When a palletizing gripper comes down over a filled paper bag, a board on each side should guide the bag in and then keep it from sliding sideways. We build 600 boards a year.

Each is carried by two arms, 12 mm thick and 302 mm apart, middle to middle. Their upright faces look at the bag, 15 mm from its side, and have M5 threads in two rows 24 mm apart. Take the upper row as datum: the arms' faces run from 14 above to 36 below it, the bag's top is 2 below, and the heads of moving clamp bolts start 82 below. The bag is 725 mm long. Swinging sideways, it can push with 0.8 kN. The paper tears easily, so nothing may stand out towards it.

The paper sets most of this. The screws are countersunk flush, which needs about 3 mm of depth, and the lower edge turns outward by 20° over 30 mm, so a bag that lies askew slides in instead of catching. Cut edges get a 0.5 mm chamfer. Square corners would still keep a sharp 4 mm edge across the thickness, and as the bag is longer than the board, one that lies askew meets a lower corner first. So all four corners get a 10 mm radius in the laser cut, with the chamfer carried round it.

At 5 mm thick the board leaves 10 mm to the bag. It is 520 mm long and reaches 70 mm below the upper screws, 12 mm short of the clamp bolts.

The 0.8 kN, spread over the length, bends the ends beyond the arms with about 9 N m; on the 60 × 5 mm left beside the countersinks that is some 36 MPa.

5052-H32 sheet bends without cracking at a 5 mm inside radius, where a T6 alloy may crack. The board is laser cut, bent, drilled and anodised, which leaves a hard, smooth skin for the paper.

CAD program (build123d, mm):

```python
"""Side board. x points away from the bag, y up and z along the board; the upper screws are at y = -414, and the arms' faces at x = 240."""

import math
from typing import NamedTuple
from build123d import *

UP = Vector(0, 0, 1)
WEST = Vector(-1, 0, 0)
PITCH = {3: 0.5, 4: 0.7, 5: 0.8, 6: 1, 8: 1.25, 10: 1.5, 12: 1.75, 16: 2, 20: 2.5}
CLEAR = {3: 3.4, 4: 4.5, 5: 5.5, 6: 6.6, 8: 9, 10: 11, 12: 13.5, 16: 17.5, 20: 22}
EDGE_BREAK = 0.5


def polar(r, angle):
    return r * math.cos(math.radians(angle)), r * math.sin(math.radians(angle))


def both(size):
    return -size, size


class Holes(NamedTuple):
    """Like holes or round seats. They start at spots, on a face that looks along out."""
    spots: list
    out: Vector
    d: float
    depth: float
    kind: str = "drill"  # drill, tap, ream, mill (a recess), seat (a bore that fits) or mouth (only a hole's rim is broken)
    through: bool = False
    head: tuple = ()  # counterbore (d, depth) or countersink (d,)
    lead: float = 0  # lead-in chamfer
    pitch: float = 0  # if not coarse


def clearance(spots, out, screw, depth, head=()):
    return Holes(spots, out, CLEAR[screw], depth, "drill", True, head)


class Strip(NamedTuple):
    """A bent strip: its middle line in xy through corners, its width along z."""
    corners: list
    t: float
    width: float
    radius: float


HAND_T = 12
HANGER_X = 157
BOARD_Y, BOARD_TOP, BOARD_FLARE = 240, -403, (30, 20)  # 10 clear of the sack; the lower edge flares out, so long and so many degrees
SIDE_BOARD = Strip([(BOARD_Y - 2.5, BOARD_TOP), (BOARD_Y - 2.5, BOARD_TOP - 52), tuple(Vector(BOARD_Y - 2.5, BOARD_TOP - 52) + Vector(*polar(BOARD_FLARE[0], BOARD_FLARE[1] - 90)))[:2]], 5, 520, 5)
BOARD_CORNER = 10  # radius of the four corners, as a sack that lies askew meets a lower one first
BOARD_SCREWS_Z = (-414, -438)
SIDE_BOARD_HOLES = [clearance([Vector(BOARD_Y - SIDE_BOARD.t, z, SIDE_BOARD.width / 2 + x) for x in both(HANGER_X - HAND_T / 2) for z in BOARD_SCREWS_Z], WEST, 5, SIDE_BOARD.t, (11.3,))]


def rounded(corners, r=0):
    corners = list(corners)
    if sum(a[0] * b[1] - a[1] * b[0] for a, b in zip(corners, corners[1:] + corners[:1])) < 0:
        corners.reverse()
    with BuildSketch() as outline:
        Polygon(*corners, align=None)
        if r:
            fillet(outline.vertices(), r)
    return outline.sketch


def revolved(profile, r=0):
    with BuildPart() as solid:
        with BuildSketch(Plane.XZ) as section:
            add(rounded(profile))
            if r:
                fillet([v for v in section.vertices() if v.X > 0], r)
        revolve(axis=Axis.Z)
    return solid.part


def pilot(holes):
    """Diameter and depth of the drill that goes before a tap or reamer."""
    if holes.kind == "tap":
        pitch = holes.pitch or PITCH[holes.d]
        return round((holes.d - pitch) * 10 + 0.01) / 10, holes.depth + (0 if holes.through else 2 * pitch)
    return (round(holes.d - 0.3, 1), holes.depth + (0 if holes.through else 1)) if holes.kind == "ream" else (holes.d, holes.depth)


def cutters(*groups):
    """What the holes take away."""
    solids = []
    for holes in groups:
        r, (core, depth) = holes.d / 2, pilot(holes)
        mouth = [(r + holes.lead, 0), (r, -holes.lead)] if holes.lead else [(r, 0)]
        if len(holes.head) == 2:
            mouth = [(holes.head[0] / 2, 0), (holes.head[0] / 2, -holes.head[1]), (r, -holes.head[1])]
        elif holes.head:
            mouth = [(holes.head[0] / 2, 0), (r, r - holes.head[0] / 2)]
        floor = [(core / 2, -holes.depth), (core / 2, -depth)] if depth > holes.depth else []
        tool = revolved([(0, 0), *mouth, (r, -holes.depth), *floor, (0, -depth)])
        solids += [Plane(spot, z_dir=holes.out).location * tool for spot in holes.spots]
    return solids


def bent(strip, holes=()):
    with BuildPart() as part:
        with BuildSketch():
            with BuildLine() as middle:
                FilletPolyline(*strip.corners, radius=strip.radius + strip.t / 2)
            trace(middle.line, strip.t)
        extrude(amount=strip.width, dir=UP)
        add(cutters(*holes), mode=Mode.SUBTRACT)
    return part.part


def across(edge):
    """Whether an edge runs across the sheet's thickness."""
    return math.isclose(edge.length, SIDE_BOARD.t, abs_tol=1e-4)


with BuildPart() as board:
    add(bent(SIDE_BOARD))
    fillet([edge for edge in board.edges() if across(edge)], BOARD_CORNER)
    cut = [face for face in board.faces() if any(across(edge) for edge in face.edges())]  # the round corners too
    chamfer([edge for face in cut for edge in face.edges() if not across(edge)], EDGE_BREAK)
    add(cutters(*SIDE_BOARD_HOLES), mode=Mode.SUBTRACT)

result = board.part
```
